- Job: hangs a ring with two robot arms from the objective of an operating microscope.
- Datum: upper face of the ring's web, z = 0, on the optical axis.
- Microscope: male thread M65 × 1.5 from z = 43 to 51. It must not work loose.
- Ring: web 4 mm thick with a 104 mm bore; six M4 screws come up from below on a radius of 62 mm.
- Load: 85 N hanging, with 8 N m of tipping moment.
- View and light: at least 75 mm clear below the thread, and 90 mm at the ring.
- Operating room, dry, wiped clean.
- Five a year; the workshop's lathe swings less than 300 mm.

A thread, a centring spigot and a clear bore on one axis make this a turned part, and at 144 mm across it fits the lathe. It is 6061 aluminium, since its weight hangs on the microscope too.

The foot is 144 mm wide to take the six M4 threads, 7 mm deep. From there the outside narrows as a cone to a 96 mm collar. A 103.9 mm spigot, 3 mm long, centres the ring.

Inside, the bore is 98 mm at the ring and narrows to 84 mm under the thread, so both clear widths are kept.

Strength is no issue. At the thinnest wall above the foot, 94 mm outside and 84 inside, the tipping moment gives 8,000 N mm / 29,500 mm³ = 0.3 MPa. The wall is there for stiffness and for turning without chatter.

The thread is 8 mm long, about five turns. A radial M4 set screw at its middle locks it.

CAD program (FreeCAD, mm):

```python
"""Cone adapter. The datum, the upper face of the ring's web, lies at z = 267 here."""

import math
import FreeCAD as App
import Part
from FreeCAD import Vector

SLIP = 0.05  # play of the spigot in the ring, on each side
EDGE_BREAK = 0.5
PITCH = {2: 0.4, 2.5: 0.45, 3: 0.5, 4: 0.7, 5: 0.8, 6: 1, 8: 1.25}
RING_WEB_Z = 267
RING_HOLE_R = 52
CONE_R, COLLAR_R, COLLAR_Z, CONE_TOP, CONE_SCREW_R, CONE_LOCK_Z, COLLAR_SEAM = 72, 48, 299, 318, 62, 314, 1
OBJECTIVE_THREAD = 65


def around(radius, angles):
    return [(radius * math.cos(math.radians(a)), radius * math.sin(math.radians(a))) for a in angles]


def half_section(corners):
    """The sketch of a turned piece through corners (diameter, z) or (diameter, z, chamfer)."""
    points = []
    for before, corner, after in zip(corners[-1:] + corners[:-1], corners, corners[1:] + corners[:1]):
        a, point, b = (Vector(c[0] / 2, 0, c[1]) for c in (before, corner, after))
        points += [point + (p - point).normalize() * corner[2] for p in (a, b)] if len(corner) == 3 else [point]
    return Part.Face(Part.makePolygon(points + points[:1]))


def hole(d, z0, z1, at):
    return [Part.makeCylinder(d / 2, abs(z1 - z0), Vector(x, y, min(z0, z1))) for x, y in at]


def tapped(d, mouth, end, at):
    """A blind thread, drilled two pitches deeper."""
    return (hole(d, mouth, end, at)
            + hole(d - PITCH[d], mouth, end + math.copysign(2 * PITCH[d], end - mouth), at))


CONE_SCREWS = around(CONE_SCREW_R, range(30, 360, 60))

pilot, low, bore = 2 * RING_HOLE_R - 2 * SLIP, RING_WEB_Z - 3, 2 * RING_HOLE_R - 6
root = 2 * (COLLAR_R - COLLAR_SEAM)
seam = [(root, COLLAR_Z), (root, COLLAR_Z + COLLAR_SEAM), (2 * COLLAR_R, COLLAR_Z + COLLAR_SEAM)]
profile = half_section([(bore, low, EDGE_BREAK), (pilot, low, 0.5), (pilot, RING_WEB_Z), (2 * CONE_R, RING_WEB_Z), (2 * CONE_R, RING_WEB_Z + 1),
                        (2 * COLLAR_R, COLLAR_Z), *seam, (2 * COLLAR_R, CONE_TOP, 1), (OBJECTIVE_THREAD, CONE_TOP),
                        (OBJECTIVE_THREAD, CONE_TOP - 8), (2 * COLLAR_R - 12, CONE_TOP - 8), (2 * COLLAR_R - 12, COLLAR_Z),
                        (bore, COLLAR_Z - 10)])
part = profile.revolve(Vector(0, 0, 0), Vector(0, 0, 1), 360)
part = part.cut(tapped(4, RING_WEB_Z, RING_WEB_Z + 7, CONE_SCREWS))
# a set screw locks the objective thread
part = part.cut(Part.makeCylinder(4 / 2, CONE_R, Vector(0, 0, CONE_LOCK_Z), Vector(0, 1, 0)))

result = part
Part.show(result)
```
